- Covers the camera and the infrared parts in a toy drone's nose, and is the face that buyers see.
- Datum: centre of the seat's floor in the nose; y up.
- Seat: an upright recess with full-round ends, 16.1 x 8.1 mm at its floor, 0.85 mm deep, flanks opening 1° outward.
- Camera axis at y = +4, its barrel 1.3 mm behind the floor, seen through a 3.8 mm hole. It needs a clear, undistorted view.
- Infrared lamp, 940 nm, at y = -4; receiver lens at y = -1.3. Both look through one slot, 3.8 mm wide.
- All but the camera's spot should look black.
- Gets knocked and slid along floors.
- 200,000 a year.

Polycarbonate is clear to both video and 940 nm light and survives knocks. It is injection moulded in a polished cavity. A black print that passes infrared goes on the back afterwards, sparing the camera's spot.

The pane is 15.9 x 7.9 mm, about 0.1 mm smaller than its seat on every side, which leaves room for glue. Its edge narrows outward by 1° for the mould.

It is 1.15 mm thick in a seat 0.85 mm deep, so it stands 0.3 mm proud. A 0.3 mm round on the front edge takes up just that step, and nothing catches on it.

Two round spots, 3.8 mm across and 8 mm apart, lie over camera and lamp. They are sunk 0.08 mm, so when the nose slides along a flat surface, the pane round them touches first and the optical faces stay unscratched.

The part in OpenSCAD (millimetres):

```openscad
// Nose window.

$fn = 96;

PANE = [8, 16, 1.15];
SPOT_D = 3.8;
SPOT_PITCH = 8;
PANE_PLAY = 0.1;  // comes off the pane's width and height

DRAFT = 1;
EDGE_R = 0.3;
SPOT_DEPTH = 0.08;
SPOT_TAPER = 30;
eps = 0.01;

width = PANE[0] - PANE_PLAY;
height = PANE[1] - PANE_PLAY;

// half section of a round end: drafted side, rounded top edge
module end_profile() {
    steps = 16;
    arc_z = PANE[2] - EDGE_R;
    arc_x = width / 2 - arc_z * tan(DRAFT) - EDGE_R / cos(DRAFT);
    polygon(concat(
        [[0, 0], [width / 2, 0]],
        [for (i = [0 : steps])
            let (a = DRAFT + (90 - DRAFT) * i / steps)
            [arc_x + EDGE_R * cos(a), arc_z + EDGE_R * sin(a)]],
        [[0, PANE[2]]]
    ));
}

module pane() {
    hull()
        for (side = [-1, 1])
            translate([0, side * (height - width) / 2, 0])
                rotate_extrude()
                    end_profile();
}

module spot() {
    translate([0, 0, -SPOT_DEPTH])
        cylinder(
            h = SPOT_DEPTH + eps,
            r1 = SPOT_D / 2 - SPOT_DEPTH * tan(SPOT_TAPER),
            r2 = SPOT_D / 2 + eps * tan(SPOT_TAPER)
        );
}

difference() {
    pane();
    // polished spots over camera and emitter
    for (side = [-1, 1])
        translate([0, side * SPOT_PITCH / 2, PANE[2]])
            spot();
}
```
